A folding toy quadcopter needs a top cover that keeps its arms on their pivots. Measure x from the middle, y aft from 97 mm behind the front hinges, z up.

It meets the lower body at z 38 ahead of y −42, and the belly cover at z 12.7 aft. Screws of 1.7 mm come up through hollow posts at (±25, −97), top z 38.1, and (±25, −28), top z 12.7, and through seats at (±18.5, −133), z 36. Round each post a 7.6 mm spring pushes up with 13 N, its top at z 41.7 in front and 16.4 behind. A power switch has its tip at (0, −85.5), z 37.5, under a 9.8 mm button, whose 11.4 mm flange has its top at z 42.2. Lamps need windows along the back and round the nose. A battery 30 mm wide leaves by the tail, out of the lower body's tunnel, which is 33 mm wide outside and ends in the cover's tail wall with its top at z 22.1. Folded propellers lie over the back from z 45 up, aft of y −65. Build 200,000 a year for outdoor use.

The cover is an ABS injection moulding with a 1.1 mm wall. Its sides lean inward, so it draws straight off the core, and its lower edge steps down at y −42 to take in the rear hinges.

Six bosses with 1.3 mm pilots meet the screws. Each screw goes in 3.9 mm, but the last 1.4 mm is its point, so 13 N of spring load shears π x 1.7 x 2.5 = 13 mm² of plastic, still at only 1 MPa. Crossed ribs on the four hinge bosses give the springs a seat at the right height.

A 10.4 mm hole guides the button, and a collar under it ends 5.2 mm above the switch's tip, which keeps the button's flange in. The strip window tapers from 6.2 to 4.2 mm wide; the nose window is U-shaped. At the nose's corners the bevel stops 0.5 mm above the seam, so the mould leaves no feather edge. The tail is cut out for the battery, with five notches above it for air. A shallow channel and two sunk panels run along the back.

The part in build123d (millimetres):

```python
"""Top shell."""

import math
from functools import cache
from build123d import *

WALL = 1.1
DRAFT = 1
PILOT_D = 1.3
BOSS_D = 3.7
KEEL = 6  # lower edge of the battery tunnel, and top of the belly cover's floor
ROOF = 21  # top of the tunnel
DECK = ROOF + WALL
HEAD = 30  # underside of the lower body's nose and front shoulders
RIM = 38  # seam between the shells
SHELF = 1.3  # floors that the arms lie on
SKIRT = 12.7  # lower edge of the top shell at the tail
HAUNCH_TOP = 23
SHELL_PLAN = [(0, -153.5, 90), (19.3, -151.5, 2), (28.2, -141, 4), (30.7, -120, 60), (31.8, -93.5, 2), (21.7, -82, 8), (20.8, -11, 4), (17, -6, 3)]
HAUNCH_PLAN = [(27, -38.5, 4), (31.3, -33, 4), (31.3, -13, 4), (24, -7, 4)]  # shoulders over the rear hinges
TAIL_Y, STEP_Y, STEP_LEAN = -7, -42, 5  # the seam drops from RIM to SKIRT at STEP_Y
FLANK_X = 16.5
SIDE_LEAN = 12
SKIRT_LEAN = 1.5
CROWN = [(-165, 38.8), (-147, 42.8), (-130, 45.1), (-110, 46.3), (-90, 46.4), (-55, 44.8), (-20, 43), (5, 41.5)]  # (y, z) along the middle
CROWN_R = 130
CHANNEL_DEPTH = [(-165, -0.2), (-140, -0.2), (-120, 0), (-100, 0.5), (-80, 0.7), (5, 0.7)]  # it runs out toward the nose
CHANNEL_PLAN, CHANNEL_Z = [(10.6, -126, 0), (8.2, -90, 100), (9, -54, 1), (15.9, -48.5, 1), (15.4, -19, 3), (11.5, -13, 0), (11.5, -2, 0)], 44.5
PANEL_PLAN = [(8.6, -44.5, 1), (14, -47, 0.4), (12.4, -19.5, 0.4), (8.6, -24, 1)]
PANEL_DEPTH = 0.35
BROW_PLAN, BROW_Z, BROW_SLOPE = [(0, -147.4, 48), (16.5, -144.2, 25), (27.3, -130.5, 24), (30.2, -108, 80), (38, -60, 0)], 42.7, 28
BROW_LAND = 0.5  # at the nose's corners the bevel ends this far over the seam, and not in a feather edge
RUMP_PLAN, RUMP_Z = [(27.7, -95, 0), (19.6, -50, 0), (16.8, -27, 0), (15.4, -14.5, 0), (10.5, -10, 0)], 42.2
NOSE_LENS_OUTER = [(0, -149.9, 100), (16.2, -148.4, 5), (26.7, -137, 2), (27.3, -127.5, 0.3)]
NOSE_LENS_INNER = [(26.3, -127.5, 0.3), (24.2, -134.7, 20), (16.2, -143.6, 20), (0, -147.7, 38)]
STRIP_ENDS = [(0, -138.5, 3.1), (0, -95, 2.1)]
BUTTON_Y, BUTTON_D = -85.5, 9.8
NOSE_SCREW, NOSE_SEAT = (18.5, -133), 36
HINGE_X, FRONT_HINGE_Y, REAR_HINGE_Y = 25, -97, -28
ROOT_H = 5.9
FRONT_ARM_Z, REAR_ARM_Z = HEAD + SHELF, KEEL
POST_D = 5.6
FRONT_POST_TOP = RIM + 0.1
ARM_SPRING_D = 7.6
ARM_SPRING_L = 4.5
STATOR_Z = 3.4
MOUNT_R = 6
MOUNT_M = 1.6
BASE_H = 1.8
TUBE_D = 5.2
TUBE_H = 7
BEARING_D, BEARING_H, BEARING_ZS = 4, 2, (0.8, 5)
BOARD_T = 1
BOARD_Z = 27
SWITCH_H = 9.5
CAP_FLANGE = 4.7
CAP_PLAY, CAP_LIFT = 0.6, 0.5  # round a cap, and over its flange


def tan(degrees):
    return math.tan(math.radians(degrees))


def polar(radius, degrees):
    return Vector(radius * math.cos(math.radians(degrees)), radius * math.sin(math.radians(degrees)))


def smooth(table, x):
    """The value at x on a fair curve through the rows (x, value)."""
    k = max(0, min(len(table) - 2, sum(row[0] <= x for row in table) - 1))
    slope = lambda i: (table[min(i + 1, len(table) - 1)][1] - table[max(i - 1, 0)][1]) / (table[min(i + 1, len(table) - 1)][0] - table[max(i - 1, 0)][0])
    (x0, a), (x1, b) = table[k], table[k + 1]
    h = x1 - x0
    t = (x - x0) / h
    return (1 + 2 * t) * (1 - t) ** 2 * a + t * (1 - t) ** 2 * h * slope(k) + t * t * (3 - 2 * t) * b + t * t * (t - 1) * h * slope(k + 1)


def both_sides(half):
    """The corners of a left half, followed by their mirror images."""
    return half + [(-x, y, r) for x, y, r in reversed(half) if x]


def belt(circles):
    """An outline stretched anticlockwise round circles (x, y, radius); a negative radius is a hollow."""
    return lambda grow: [(Vector(x, y), r + grow) for x, y, r in circles]


def rounded(corners):
    """An outline through corners (x, y, radius)."""
    if sum(a[0] * b[1] - b[0] * a[1] for a, b in zip(corners, corners[1:] + corners[:1])) < 0:
        corners = corners[::-1]
    points = [Vector(x, y) for x, y, _ in corners]

    def circles(grow):
        out = []
        for k, (point, corner) in enumerate(zip(points, corners)):
            a, b = (point - points[k - 1]).normalized(), (points[(k + 1) % len(points)] - point).normalized()
            mitre, way = Vector(a.Y + b.Y, -a.X - b.X) / (1 + a.dot(b)), math.copysign(1, a.cross(b).Z)
            radius = way * max(corner[2] + way * grow, 0.2) if corner[2] else 0
            out.append((point + mitre * (grow - radius), radius))
        return out

    return circles


def oblong(x0, x1, y0, y1, radius=0):
    return rounded([(x0, y0, radius), (x1, y0, radius), (x1, y1, radius), (x0, y1, radius)])


def centred(width, length, radius=0):
    return oblong(-width / 2, width / 2, -length / 2, length / 2, radius)


def normals(circles):
    """The outward direction, in degrees, of the tangent that leaves each circle."""
    pairs = zip(circles, circles[1:] + circles[:1])
    return [math.degrees(math.atan2((b - a).Y, (b - a).X) - math.acos((r - s) / (b - a).length)) for (a, r), (b, s) in pairs]


def section(outline, z, grow=0):
    """The outline as a face at height z, grown all round."""
    circles, edges, up = outline(grow), [], Vector(0, 0, z)
    ways = normals(circles)
    for k, (centre, radius) in enumerate(circles):
        come, go, (following, its_radius) = ways[k - 1], ways[k], circles[(k + 1) % len(circles)]
        if radius:
            turn = (go - come) % 360 if radius > 0 else -((come - go) % 360)
            edges.append(Edge.make_three_point_arc(*[centre + polar(radius, come + turn * f) + up for f in (0, 0.5, 1)]))
        edges.append(Edge.make_line(centre + polar(radius, go) + up, following + polar(its_radius, go) + up))
    return Face(Wire(edges))


class Tapered(BasePartObject):
    """A ruled loft of one outline through levels (z, grow)."""

    def __init__(self, outline, *levels, mode=Mode.ADD):
        super().__init__(Solid.make_loft([section(outline, z, grow).outer_wire() for z, grow in sorted(levels)], ruled=True), mode=mode)


class Drafted(Tapered):
    """An outline drawn out from z0 to z1, narrowing by the draft."""

    def __init__(self, outline, z0, z1, draft=DRAFT, grow=0, mode=Mode.ADD):
        super().__init__(outline, (z0, grow), (z1, grow - abs(z1 - z0) * tan(draft)), mode=mode)


class Pin(BasePartObject):
    """A round boss or core pin, d across at z0, narrowing by the draft toward z1."""

    def __init__(self, d, z0, z1, draft=DRAFT, mode=Mode.ADD):
        base, height = Plane((0, 0, z0), x_dir=(1, 0, 0), z_dir=(0, 0, z1 - z0)), abs(z1 - z0)
        super().__init__(Solid.make_cone(d / 2, d / 2 - height * tan(draft), height, base) if draft else Solid.make_cylinder(d / 2, height, base), mode=mode)


class Block(BasePartObject):
    """A box between two values on each axis."""

    def __init__(self, xs, ys, zs, mode=Mode.ADD):
        super().__init__(Solid.make_box(*[abs(b - a) for a, b in (xs, ys, zs)], Plane((min(xs), min(ys), min(zs)))), mode=mode)


def under(height, xs, ys, depth=70):
    """The solid beneath the surface z = height(x, y)."""
    face = Face.make_surface_from_array_of_points([[Vector(x, y, height(x, y)) for x in xs] for y in ys], tol=0.01, min_deg=3, max_deg=3)
    return Solid.extrude(face, (0, 0, -depth))


def pair(x, y):
    return [(x, y), (-x, y)]


CUT, KEEP = Mode.SUBTRACT, Mode.INTERSECT
SHELL, HAUNCH, CHANNEL = (rounded(both_sides(plan)) for plan in (SHELL_PLAN, HAUNCH_PLAN, CHANNEL_PLAN))
STRIP = belt(STRIP_ENDS)
NOSE_LENS = rounded(both_sides(NOSE_LENS_OUTER + NOSE_LENS_INNER))


def crown(x, y):
    return smooth(CROWN, y) - x * x / (2 * CROWN_R)


@cache
def under_crown(drop=0, sunk=0):
    """All beneath the shell's back, lowered by drop, and by sunk times the channel's depth."""
    return under(lambda x, y: crown(x, y) - drop - sunk * smooth(CHANNEL_DEPTH, y), range(-45, 46, 15), range(-165, 6, 10))


@cache
def brow(inset=0):
    """The cone that bevels the nose."""
    top = BROW_Z - inset / math.cos(math.radians(BROW_SLOPE))
    with BuildPart() as cone:
        Tapered(rounded(both_sides(BROW_PLAN)), *[(top + dz, -dz / tan(BROW_SLOPE)) for dz in (-16, 7)])
    return cone.part


@cache
def ahead_of_step(shift=0):
    """All that lies under the seam and ahead of the place where it drops."""
    with BuildPart() as block:
        with BuildSketch(Plane.YZ):
            Polygon((-200, -30), (STEP_Y + shift + (RIM + 30) * tan(STEP_LEAN), -30), (STEP_Y + shift, RIM), (-200, RIM), align=None)
        extrude(amount=70, both=True)
    return block.part


@cache
def hull(inset=0):
    """The top shell as a solid; with an inset, the room in it."""
    bottom = SKIRT - 2 * inset
    with BuildPart() as bevels:
        Block((-50, 50), (-78, 10), (26, 46.5))
        Tapered(rounded(both_sides(RUMP_PLAN)), *[(z, RUMP_Z - z - inset * math.sqrt(2)) for z in (25, 46.8 - inset)], mode=CUT)
    with BuildPart() as chin:
        Block((-50, 50), (-170, -96), (30 if inset else RIM + BROW_LAND, 47))
        add(brow(inset), mode=CUT)
    with BuildPart() as body:
        Tapered(SHELL, (bottom, (RIM - bottom) * tan(SKIRT_LEAN) - inset), (RIM, -inset), (48, (RIM - 48) * tan(SIDE_LEAN) - inset))
        add(under_crown(inset), mode=KEEP)
        add([bevels.part, chin.part], mode=CUT)
        Tapered(HAUNCH, (bottom, (SKIRT - bottom) * tan(3) - 1.2 * inset), (HAUNCH_TOP - 2.5 - inset / 2, -0.3 - 1.2 * inset), (HAUNCH_TOP - 1.2 * inset, -2.8 - inset / 2))
    return body.part


@cache
def shell_room():
    with BuildPart() as sunk:
        Drafted(CHANNEL, 50, 35, 0, grow=1)
        add(under_crown(WALL, 1.3), mode=CUT)
    with BuildPart() as room:
        add(hull(WALL))
        add(sunk.part, mode=CUT)
        Drafted(oblong(-30, 30, TAIL_Y + 0.3, 5), SKIRT - 3, 48, -SKIRT_LEAN, mode=CUT)  # the tail wall is thicker over the pack
    return room.part


def tunnel_mouth():
    with BuildPart() as mouth:
        Drafted(oblong(-FLANK_X - 0.7, FLANK_X + 0.7, TAIL_Y - 4, TAIL_Y + 5), SKIRT - 1, DECK + 0.1, 3)
        with Locations((0, TAIL_Y)), GridLocations(5, 0, 5, 1):  # the air that has passed the boards leaves here
            Drafted(centred(2.8, 8), DECK - 0.5, BOARD_Z + 3, 3)
    return mouth.part


def make_motor_base():
    lobes = [circle for way in (90, 210, 330) for circle in ((*tuple(polar(MOUNT_R, way))[:2], 1.6), (*tuple(polar(9.4, way + 60))[:2], -6))]
    with BuildPart() as base:
        extrude(section(belt(lobes), 0), amount=BASE_H, dir=(0, 0, 1))
        Pin(TUBE_D, 0, TUBE_H, 0)
        Pin(TUBE_D + 1, 0, STATOR_Z, 0)
        Pin(BEARING_D - 0.8, 0, TUBE_H, 0, mode=CUT)
        Pin(BEARING_D, 0, BEARING_ZS[0] + BEARING_H, 0, mode=CUT)
        Pin(BEARING_D, BEARING_ZS[1], TUBE_H, 0, mode=CUT)
        with PolarLocations(MOUNT_R, 3, 90):
            Pin(MOUNT_M, 0, BASE_H, 0, mode=CUT)
    return base.part


base = make_motor_base()  # a motor's base, which is no part of this cover

with BuildPart() as channel:
    Tapered(CHANNEL, *[(z, (z - CHANNEL_Z) * tan(35)) for z in (40.5, 47)])
    add(under_crown(0, 1), mode=CUT)
with BuildPart() as panels:
    Drafted(rounded(PANEL_PLAN), 49, 40, 0)
    mirror(about=Plane.YZ)
    add(under_crown(PANEL_DEPTH, 1), mode=CUT)
with BuildPart() as shell:
    add(hull())
    add(ahead_of_step(), mode=CUT)
    add(shell_room(), mode=CUT)
    add(channel.part, mode=CUT)
    add(panels.part, mode=CUT)
    add(tunnel_mouth(), mode=CUT)
    with Locations((0, BUTTON_Y)):
        Pin(BUTTON_D + 2.8, crown(0, BUTTON_Y) - 1.6, BOARD_Z + BOARD_T + SWITCH_H + CAP_FLANGE + CAP_LIFT)  # collar that guides the button
        Pin(BUTTON_D + CAP_PLAY, 40, 50, 0, mode=CUT)
    Drafted(STRIP, 38, 50, 0, mode=CUT)
    Drafted(NOSE_LENS, RIM + 0.5, 50, 0, mode=CUT)
    with Locations(*pair(*NOSE_SCREW)):
        Pin(BOSS_D + 0.2, crown(*NOSE_SCREW) - 0.6, NOSE_SEAT)
        Pin(PILOT_D, NOSE_SEAT, crown(*NOSE_SCREW) - WALL - 0.1, 0, mode=CUT)
    for y, post_top, eye_z, skin in ((FRONT_HINGE_Y, FRONT_POST_TOP, FRONT_ARM_Z, crown(HINGE_X, FRONT_HINGE_Y)), (REAR_HINGE_Y, SKIRT, REAR_ARM_Z, HAUNCH_TOP)):
        with BuildPart():  # bosses on the hinges' posts, with ribs on which the springs seat
            with Locations(*pair(HINGE_X, y)):
                Pin(POST_D - 0.6, skin, post_top + 0.5, 0.6)
                Pin(POST_D - 0.8, post_top + 0.5, post_top, 30)
                with PolarLocations(0, 2, 0, 180):
                    Drafted(centred(1.1, ARM_SPRING_D + 0.4), eye_z + ROOT_H + ARM_SPRING_L, skin + 1, -0.6)
            add(hull(WALL / 2), mode=KEEP)
        with Locations(*pair(HINGE_X, y)):
            Pin(PILOT_D, post_top, skin - WALL - 0.25, 0, mode=CUT)

result = shell.part
```
